A plate closes each end of a motor's magnet core and keeps the potted magnets in their pockets.

- It sits on a steel shaft of 55.04 mm, in a space between the core and a shaft shoulder, 5 mm long, or a circlip, 5.3 mm long.
- The magnet pockets reach out to a radius of 44.7 mm.
- The rotor passes through a stator bore of 95 mm.
- North and south magnets end side by side under the plate, which must not carry flux between them.
- It must stay tight on the shaft at 2,000 rpm and 130 °C.
- Up to 2 g may be drilled out of it for balance.
- 800 a year.

Ordinary steel would short the magnets at the core's ends, so the plate is 304 stainless, turned from hollow bar and parted off.

Its outside is 92 mm. Inside the 0.5 mm edge chamfer it still covers the pockets by 0.8 mm, and it clears the stator bore by 1.5 mm all round. It is 5 mm thick, to suit the shorter space, which leaves metal for balance holes.

Stainless steel grows more than the shaft. From 20 to 130 °C the fit loses 5e-6 x 55 x 110 = 0.03 mm. The bore is therefore 54.96 mm, 0.08 mm tight, and about 0.05 mm remains when hot. Heated to 170 °C the bore opens by 0.14 mm, so the plate slides on freely. Chamfers of 0.5 mm at the bore lead it onto the shaft.

The part in CadQuery (millimetres):

```python
"""Rotor end plate."""

import cadquery as cq

END_PLATE_D = 92
END_PLATE_T = 5
CORE_D = 55
SHRINK = 0.04
END_PLATE_SHRINK = 0.08  # the stainless plates grow more than the shaft, and stay tight on the hot rotor
END_PLATE_BORE = CORE_D + SHRINK - END_PLATE_SHRINK

plate = (
    cq.Workplane("XY")
    .circle(END_PLATE_D / 2)
    .circle(END_PLATE_BORE / 2)
    .extrude(END_PLATE_T)
    .faces("<Z or >Z")
    .edges()
    .chamfer(0.5)
)

result = plate
```
